A robot's encoder battery must be changed from outside, through an 84 × 68 mm window in a 3 mm connector plate. This door closes the window to IP54 against a 1 mm rubber gasket and carries the battery parts on its inner side: a cell holder, 34 × 58 mm with two M3 threads 26 mm apart across its middle, and a 42 × 62 mm circuit board with 3.2 mm holes on 33 × 53 mm, which must stand clear of the metal. The plate has M3 threads on a 92 × 78 mm rectangle round the window's centre, and 400 doors are needed a year.

The door is a flat lid that also serves as a tray, so everything comes out with four screws. It is laser-cut from 2 mm mild steel, tumbled and powder-coated; there is nothing to fold.

At 100 × 86 mm it overlaps the window by 8 mm at the sides and 9 mm above and below, which gives the gasket its land. Cell holder and board lie side by side, 22 mm to one side of the centre and 19 mm to the other. Together they span 79 mm and pass the 84 mm window with at least 2 mm at each side. Two 3.4 mm holes take the holder's screws. Four 4.2 mm holes take pressed-in standoffs, which keep the board off the steel.

All six holes lie inside the gasket's ring, where it can't seal them: the holder's M3 screws have 0.2 mm of air all round, and the standoffs are bored through to the outside. The gasket alone therefore misses IP54, so the two screw heads are bedded in neutral-cure silicone sealant, and the outer ends of the four standoffs are filled with it and covered to just past their rims, before the door is fitted. Neither has to be disturbed to change the cell.

The part in CadQuery (millimetres):

```python
"""Battery door."""

import cadquery as cq

CLEARANCE = {3: 3.4, 4: 4.5, 5: 5.5, 6: 6.6, 8: 9, 10: 11, 12: 13.5, 16: 17.5}

DOOR_T, DOOR_W, DOOR_H = 2, 100, 86
BOARD_HOLES = (33, 53)

door = (
    cq.Workplane("XY")
    .rect(DOOR_W, DOOR_H)
    .extrude(DOOR_T)
    .edges("|Z")
    .fillet(4)
)

# The holes for holder and standoffs lie inside the gasket's ring, and are sealed with silicone on the outer face
door = (
    door.faces(">Z")
    .workplane(origin=(0, 0, DOOR_T))
    .rarray(DOOR_W - 8, DOOR_H - 8, 2, 2)
    .hole(CLEARANCE[3])
    .pushPoints([(-22 + x, 0) for x in (-13, 13)])
    .hole(CLEARANCE[3])
    .center(19, 0)
    .rarray(*BOARD_HOLES, 2, 2)
    .hole(4.2)
)

result = door
```
